- This post joins a robot's pelvis plate to a beam above it, at the left end. Beam, plate and two posts form the frame that catches a fall.
- Datum: top of the plate, at its end face; x outward, y back, z up.
- Plate: 8 thick, front edge at y = −62. Clearance holes for M5 at x = −14, y = −52 and −19. In its end face, M4 threads at y = −43 and −28, z = −4.
- Beam: underside at z = 127, 12 thick, end face at x = 0, y = −38 to −12. Countersunk M5 holes at x = −19 and −7, y = −25.
- Sheet cover: its underside, at z = 139, needs support at its end, back to y = 20. Its front skirt's inner face is at y = −52.5, from z = 111 up.
- Load: 347 N sideways or fore and aft at the beam, with 200 N upward. Sideways, the pull also tips the frame, so that one post is drawn up with as much as 460 N. The beam is softer than the post, so up to 44 N·m comes on the foot, and up to 22 N·m on the top. Fore and aft, the beam can't keep the post's top from turning. The line pulls on an eye at y = 5, z = 157, which puts up to 63 N·m on the foot and 16 N·m on the top.
- One a year, for indoor use.

The frame can be pulled in any direction, so the post needs stiffness both ways. I make it an angle: a 4 mm front wall resists sideways pull, and a 3 mm side wall resists pull fore and aft. A 10 mm pad at each end closes the angle and takes the M5 threads, so both walls are tied to plate and beam.

It is milled from one 6061 block in two set-ups, then drilled and tapped from each end. Inside corners have a 5.5 mm radius for the cutter.

The foot is 54 deep, from y = −66 to −12. The front then slopes back by 8°, so that at z = 111 it stands at −50.4, behind the cover's skirt.

The side wall laps the plate's end, where two M4 screws hold it, and reaches 2 below the plate. At the top it goes on past the beam's end as a slotted ear, level with the beam's upper face, and the cover's end lies on it.

CAD program (FreeCAD, mm):

```python
"""Post left. An angle with a pad at each end, in one piece, so that both of its walls are fixed to plate and beam.

The brief's datum lies at x = 138, z = 54 here; y is the same.
"""

import math
import FreeCAD as App
import Part
from FreeCAD import Vector

CLEAR = {2: 2.4, 3: 3.4, 4: 4.5, 5: 5.5}
CHEEK_BLEND = 5.5
PLATE_X = 138
PLATE_Z = 46
PLATE_T = 8
DECK_Z = PLATE_Z + PLATE_T
BEAM_Z = 181
BEAM_T = 12
BEAM_Y = (-38, -12)
TOP_Z = BEAM_Z + BEAM_T
POST_W, POST_T, POST_FOOT_Y, POST_SLOPE, POST_EDGE_R = 28, 3, -66, 8, 4
POST_FRONT_T, POST_PAD = 4, 10  # its front wall, and the pad at each end
POST_BOLTS, BEAM_BOLTS = [(124, y) for y in (-52, -19)], [(x, sum(BEAM_Y) / 2) for x in (119, 131)]  # up through the plate, and down through the beam
POST_SKIRT_Y, POST_RIM, POST_SCREWS = -56, 2, [(y, PLATE_Z + PLATE_T / 2) for y in (-43, -28)]  # its side laps the plate's end, and stands POST_RIM past it
POST_EAR, POST_SLOT, POST_SLOT_AT = [(BEAM_Y[1], 168), (20, 177), (20, TOP_Z), (-26, TOP_Z), (-26, BEAM_Z)], (38, 8), (-3, 185.5)  # the cover's end lies on it
X = Vector(1, 0, 0)
Z = Vector(0, 0, 1)


def outline(x, points, radii):
    """A face at x from (y, z) points, each corner rounded by its radius."""
    corners = [Vector(x, y, z) for y, z in points]
    rounds = []
    for i, (corner, r) in enumerate(zip(corners, radii)):
        u = (corners[i - 1] - corner).normalize()
        v = (corners[(i + 1) % len(corners)] - corner).normalize()
        half = u.getAngle(v) / 2
        start = corner + u * (r / math.tan(half))
        middle = corner + (u + v).normalize() * (r / math.sin(half) - r)
        end = corner + v * (r / math.tan(half))
        rounds.append((start, middle, end))
    edges = []
    for r, (start, middle, end), following in zip(radii, rounds, rounds[1:] + rounds[:1]):
        if r > 0:
            edges.append(Part.Arc(start, middle, end).toShape())
        edges.append(Part.LineSegment(end, following[0]).toShape())
    return Part.Face(Part.Wire(edges))


def slot(x, at, length, width):
    """A face at x with round ends, long in y."""
    (y, z), h, r = at, (length - width) / 2, width / 2
    return Part.Face(Part.Wire([
        Part.LineSegment(Vector(x, y - h, z - r), Vector(x, y + h, z - r)).toShape(),
        Part.Arc(Vector(x, y + h, z - r), Vector(x, y + h + r, z), Vector(x, y + h, z + r)).toShape(),
        Part.LineSegment(Vector(x, y + h, z + r), Vector(x, y - h, z + r)).toShape(),
        Part.Arc(Vector(x, y - h, z + r), Vector(x, y - h - r, z), Vector(x, y - h, z - r)).toShape(),
    ]))


def post_front(z, behind=0):
    """The point at height z on a post's sloping front, or behind it."""
    return POST_FOOT_Y + behind + (z - DECK_Z) * math.tan(math.radians(POST_SLOPE)), z


back, rim, pads = BEAM_Y[1], PLATE_Z - POST_RIM, (DECK_Z + POST_PAD, BEAM_Z - POST_PAD)

skirt = [(POST_SKIRT_Y, DECK_Z), (POST_SKIRT_Y, rim), (back, rim)]
side = outline(
    PLATE_X,
    [post_front(BEAM_Z), post_front(DECK_Z), *skirt, *POST_EAR],
    [0, 0, CHEEK_BLEND, POST_EDGE_R, POST_EDGE_R, CHEEK_BLEND, POST_EDGE_R, POST_EDGE_R, POST_EDGE_R, CHEEK_BLEND],
).extrude(X * POST_T)
side = side.cut(slot(PLATE_X, POST_SLOT_AT, *POST_SLOT).extrude(X * POST_T))
for y, z in POST_SCREWS:
    side = side.cut(Part.makeCylinder(CLEAR[4] / 2, POST_T, Vector(PLATE_X, y, z), X))

front = outline(
    PLATE_X + POST_T - POST_W,
    [post_front(BEAM_Z), post_front(DECK_Z), (back, DECK_Z), (back, pads[0]), *[post_front(z, POST_FRONT_T) for z in pads], (back, pads[1]), (back, BEAM_Z)],
    [0, 0, 0, 0, CHEEK_BLEND, CHEEK_BLEND, 0, 0],
).extrude(X * (POST_W - POST_T))

post = side.fuse(front).removeSplitter()

# the long sloping edge between the front and the side
outer = [e for e in post.Edges if e.CenterOfMass.x > PLATE_X + POST_T - 0.01]
post = post.makeFillet(POST_EDGE_R, [max(outer, key=lambda e: e.Length)])

for x, y in POST_BOLTS:
    post = post.cut(Part.makeCylinder(5 / 2, POST_PAD, Vector(x, y, DECK_Z), Z))
for x, y in BEAM_BOLTS:
    post = post.cut(Part.makeCylinder(5 / 2, POST_PAD, Vector(x, y, BEAM_Z - POST_PAD), Z))

result = post
Part.show(result)
```
